- Holds the upper end of a robot's lifting screw and stops the lift at the top.
- Datum: ball screw axis, z = 0 at the top of the mast, a channel open toward -x. Mast outline: y = ±36.5 from x = -9 to 30, tapering to ±17.5 at x = 46. M6 threads at (27, ±27).
- Screw: Ø15 up to z = 3.5, then a Ø12 journal with a 24 x 6 bearing that must float endways.
- The ball nut rises from below: flange Ø58, six button heads 3.3 high on Ø47. A buffer ring, 22 x 32 x 6, is glued between; force 1,300 N.
- A cover's roof lies at z = 12. Its peg, Ø8, hangs down to z = 0 at (30, 0), over a screw that needs a key.
- A Ø25 shaft rises at x = -43; stay within the mast's outline elsewhere.
- 800 a year.

The bearing's place depends on where the screw really runs, so the plate has to be adjustable. Its two M6 screws pass 6.6 mm holes, and it is tightened once the screw turns freely.

I mill it from 6061, 10 mm thick, 2 mm under the roof. The bearing sits in a Ø24 bore, 7 mm deep, with 0.5 mm free below and above it. An Ø18 hole passes the screw.

The plate follows the mast's outline and reaches on to x = -20, to surround the bearing and back the buffer. When the nut strikes, the plate tips about the mast's far edge at x = 46. The screws then hold 1,300 × 46 / 19 / 2 = 1,570 N each.

A groove from Ø35 to Ø59, 3.5 mm deep, takes the nut's screw heads while the buffer gives. One Ø9 hole serves both the peg and the key. The mounting heads are sunk 3.5 mm.

The part in CadQuery (millimetres):

```python
"""Top plate. Carries the ball screw's upper bearing and buffer, and is tightened where the screw runs freely. One hole takes the cover's peg, and the key for the screw under it.
Here x = 0 is the axis of the 25 mm shaft, so the ball screw stands at x = 43; z = 0 is the top of the mast."""

import cadquery as cq

CLEAR = {3: 3.4, 4: 4.5, 5: 5.5, 6: 6.6, 8: 9, 10: 11}
LEAD_IN = 0.5
ROD_X = 73
SCREW_X = 43
MAST = [(34, 36.5, 2), (73, 36.5, 4), (89, 17.5, 4)]
MAST_PORTS = [(70, 27), (70, -27)]
TOP_PLATE = [(23, 14, 6), *MAST]
TOP_T = 10
TOP_FLOOR = 3
TOP_WAY = 18
TOP_RELIEF = (35, 59)
TOP_SINK = 3.5
TOP_CBORE = 12
PEG_HOLE = 9
B6901 = (12, 24, 6)


def outline(half, height):
    """The symmetric plate through the corners (x, y, radius) of one half."""
    corners = [(x, y) for x, y, r in half] + [(x, -y) for x, y, r in reversed(half)]
    body = cq.Workplane("XY").polyline(corners).close().extrude(height)
    for x, y, r in half:
        body = body.edges("|Z").filter(lambda e: abs(e.Center().x - x) < 0.01).fillet(r)
    return body


SCREW_AT = (SCREW_X, 0)
ROD_AT = (ROD_X, 0)

part = (
    outline(TOP_PLATE, TOP_T)
    .faces(">Z").workplane(origin=(0, 0, TOP_T))
    .pushPoints([SCREW_AT]).cboreHole(TOP_WAY, B6901[1], TOP_T - TOP_FLOOR)
    .pushPoints([ROD_AT]).hole(PEG_HOLE)
)
# A lead-in at the mouths of the two fits
part = (
    part.faces(">Z").edges("%CIRCLE")
    .filter(lambda e: abs(e.Center().y) < 0.01)
    .chamfer(LEAD_IN)
)
part = (
    part.faces(">Z").workplane(origin=(0, 0, TOP_T))
    .pushPoints(MAST_PORTS).cboreHole(CLEAR[6], TOP_CBORE, TOP_SINK)
)

# Room for the heads of the ball nut's screws while the buffer gives
inner, outer = TOP_RELIEF
relief = cq.Workplane("XY").center(*SCREW_AT).circle(outer / 2).circle(inner / 2).extrude(TOP_SINK)

result = part.cut(relief)
```
